A cabinet door made as a shallow tray of 1.5 mm steel turns on a pin at its top and another at its bottom. The thin edge needs stiffening, and the pin needs a proper bearing.

Measured from the pivot axis, in mm:
- The door edge on the hinge side lies at -25 and the free edge at 794.
- The tray's flange is 25 deep; the axis lies 14 behind the door's face.
- A corner plate fills the free corner from 712 onwards.
- The pin is 10 in diameter.
- The door weighs about 11 kg, centred 385 from the axis; its pins are 904 apart.

The bar is welded inside the flange and painted with the door. 320 are needed a year.

The door's weight pushes sideways on each pin with 11 x 9.81 x 385/904 = 46 N. The tray's 1.5 mm edge alone would give a narrow, quickly worn bearing. A 5 mm bar behind it makes the bearing 6.5 mm long.

The bar is S235, laser-cut from plate, 20 mm wide and 729 mm long. Its 10.5 mm pivot hole leaves 0.5 mm for paint and free turning. Around the axis the bar reaches from 4 to 24 mm behind the door's face, so it stays within the flange and clear of the bend.

It starts 20 mm before the axis, short of the tray's corner, and ends at 709 mm, 3 mm before the corner plate. Nearly the whole edge is stiffened that way. The shape is the same turned over, so one bar fits top and bottom.

The model, in build123d:

```python
"""Side door bar."""

from build123d import *

UP = (0, 0, 1)
RIGHT = (1, 0, 0)
BACK = (0, 1, 0)
LENGTH = 1830
TUBE = 60
BASE_Z = 120
DECK_Z = 1150
BAY = (LENGTH - 3 * TUBE) / 2
DOOR_GAP = 3
DOOR_LIFT = 3
PIVOT_IN = 25
SIDE_DOOR = (BAY - 2 * DOOR_GAP, DECK_Z - BASE_Z - 2 * TUBE - 2 * DOOR_LIFT)
DOOR_BAR, DOOR_BAR_T, GUSSET, PIVOT_HOLE = 20, 5, 80, 10.5


def at(x=0, y=0, z=0, way=UP, turn=0):
    """A place whose z axis points along way, turned about it."""
    return Location(Plane((x, y, z), x_dir=BACK if way[0] else RIGHT, z_dir=way)) * Rot(0, 0, turn)


def lower(places, depth):
    return [place * Pos(0, 0, -depth) for place in places]


def mid(size):
    return (-size / 2, size / 2)


def block(x, y, z, mode=Mode.ADD):
    with Locations((min(x), min(y), min(z))):
        Box(abs(x[1] - x[0]), abs(y[1] - y[0]), abs(z[1] - z[0]), align=Align.MIN, mode=mode)


def disc(d, z0, z1, places=(Pos(),), mode=Mode.ADD):
    with Locations(*lower(places, -(z0 + z1) / 2)):
        Cylinder(d / 2, abs(z1 - z0), mode=mode)


def drilled(places, d, depth):
    disc(d, -depth, 0, places, Mode.SUBTRACT)


def door_bar(size):  # stiffens a door's upper or lower edge and bears on its pivot
    block((5 - PIVOT_IN, size[0] - PIVOT_IN - GUSSET - 5), mid(DOOR_BAR), (0, DOOR_BAR_T))
    drilled([at(z=DOOR_BAR_T)], PIVOT_HOLE, DOOR_BAR_T)


with BuildPart() as bar:
    door_bar(SIDE_DOOR)

result = bar.part
```
